On the side of a delivery robot a lit flag folds backward when it is knocked, and springs up again. Design the turning half of its joint. Origin on the pivot axis at the side panel's face: x forward, y up the pole, z outward.

- Pivot: hollow, 10 mm outside, fixed in this part up to z = 8.5.
- Pole foot: 8 mm round, parallel to y, at x = 13, z = 8. It bends away at 0.4 N m, whichever way it is pulled.
- Fixed base: a 44 mm boss up to z = 1, with an arc-shaped slot 154 degrees long, from 14.4 mm radius outward and down to z = -3.1. With the flag up, it runs from 28 to 182 degrees, counted from x toward y. Its ends must stop the flag after 90 degrees.
- Torsion spring: 1.5 mm wire, 24.5 mm inside, lying between z = 1.3 and 10.1. Its moving leg pushes at about x = 20, y = -3.
- A 2 mm lamp lead runs from pivot to pole.
- Rain, sun, children. 20 a year.

Spring, stop, pivot and pole all meet here, in a shape that only printing makes in one piece at 20 a year. ASA stands the sun.

The body is a disc of 54 mm, hollow behind, with a 4.5 mm front. A 22 mm arbor inside leaves the spring room to tighten, and a 5 mm peg takes its leg. A lug 64 degrees wide dips into the base's slot: 154 less 64 leaves the 90 degrees of fold. It ends at z = -2.5, so it doesn't rub on the slot's floor.

The pole's foot is bonded 27 mm deep in a tapered socket, which grows out of the disc and is widest there. Its rear side still meets the rim in a sharp corner, but 0.4 N m on the 420 mm³ there is only 1 MPa. At its mouth it is 12.5 mm across with an 8.2 mm bore; 0.4 N m on 156 mm³ is 2.6 MPa.

Printed on its front face, its layers run along the socket, so bending doesn't split them. A 4 mm channel leads the lamp's wire from the pivot to the pole.

The part in CadQuery (millimetres):

```python
"""Flag drum. A disc with a tapered socket for the pole, ahead of its middle."""

from math import atan2, cos, degrees, hypot, radians, sin
import cadquery as cq

BOND = 0.1
FLAG_R = 27
FLAG_T = 15
POLE_D = 8
POLE_OUT = 8
POLE_AHEAD = 13
STEM_FOOT, STEM_TOP, STEM_W, STEM_D = 14, 52, 22, 12.5  # the drum's tapered socket
WHIP_FOOT = 25
FLAG_BOSS_R = 22
FLAG_BOSS_T = 1
FLAG_FLOOR = 10.5
PIVOT_D = 10
PIVOT_END = 8.5
SPRING_CLOCK, LUG_AT, LUG_HALF, LUG_R, LUG_DOWN = 315, 60, 32, 15, -2.5  # degrees, and the inner radius and the tip of the drum's lug
SPRING_R = 13
SPRING_WIRE = 1.5
ARBOR_D, PEG_D, PEG_OUT = 22, 5, 12.5  # the coil settles on its arbor and keeps 39 degrees of its preload: 0.10 N m upright, 0.33 folded
PEG_L = 7  # the drum's peg winds the spring while the lug still rides on the base


def level(z):
    return cq.Workplane("XY", origin=(0, 0, z))


def polar(r, angle):
    return r * cos(radians(angle)), r * sin(radians(angle))


def rod(d, z0, z1):
    """A cylinder along z."""
    return level(z0).circle(d / 2).extrude(z1 - z0)


def sector(r0, r1, a0, a1, z):
    middle = (a0 + a1) / 2
    return (
        level(z)
        .moveTo(*polar(r0, a0))
        .lineTo(*polar(r1, a0))
        .threePointArc(polar(r1, middle), polar(r1, a1))
        .lineTo(*polar(r0, a1))
        .threePointArc(polar(r0, middle), polar(r0, a0))
        .close()
    )


LEAD_WAY = 4
LEAD_FLOOR = 12

room, gap = FLAG_R - 3, 2 * POLE_OUT - FLAG_T

stem = (
    cq.Workplane("XZ", origin=(0, STEM_FOOT, 0))
    .center(POLE_AHEAD - 1.5, POLE_OUT)
    .ellipse(STEM_W / 2, (FLAG_T - gap) / 2 - 0.3)
    .workplane(offset=STEM_FOOT - STEM_TOP)
    .center(1.5, 0)
    .circle(STEM_D / 2)
    .loft()
)
peg = (
    level(FLAG_FLOOR - PEG_L)
    .transformed(rotate=(0, 0, SPRING_CLOCK))
    .center(SPRING_R + SPRING_WIRE / 2 + PEG_D / 2, PEG_OUT)
    .circle(PEG_D / 2)
    .extrude(PEG_L)
)
drum = (
    rod(2 * FLAG_R, gap, FLAG_T)
    .edges(">Z")
    .fillet(2)
    .union(stem)
    .cut(rod(2 * room, 0, FLAG_FLOOR))
    .union(rod(ARBOR_D, FLAG_BOSS_T + 0.2, FLAG_FLOOR))
    .union(peg)
)
for reach, tip in ((room + 1, FLAG_BOSS_T + 0.5), (FLAG_BOSS_R, LUG_DOWN)):  # the lug that stops it
    drum = drum.union(sector(LUG_R, reach, LUG_AT - LUG_HALF, LUG_AT + LUG_HALF, tip).extrude(FLAG_FLOOR - tip))
drum = drum.cut(rod(PIVOT_D + 0.1, 0, PIVOT_END))

lead_x, lead_y = POLE_AHEAD, WHIP_FOOT - 5
lead_z = POLE_OUT - LEAD_WAY / 2
lead = (
    level(lead_z)
    .center(lead_x / 2, lead_y / 2)
    .slot2D(hypot(lead_x, lead_y) + LEAD_WAY, LEAD_WAY, degrees(atan2(lead_y, lead_x)))
    .extrude(LEAD_FLOOR - lead_z)
)
lead_end = level(lead_z).center(lead_x, lead_y + 5 / 2).rect(LEAD_WAY, 5).extrude(LEAD_FLOOR - lead_z)
pole = (
    cq.Workplane("XZ", origin=(POLE_AHEAD, WHIP_FOOT, POLE_OUT))
    .circle(POLE_D / 2 + BOND)
    .extrude(-STEM_TOP)
)
drum = drum.cut(lead.union(lead_end)).cut(pole)

result = drum
```
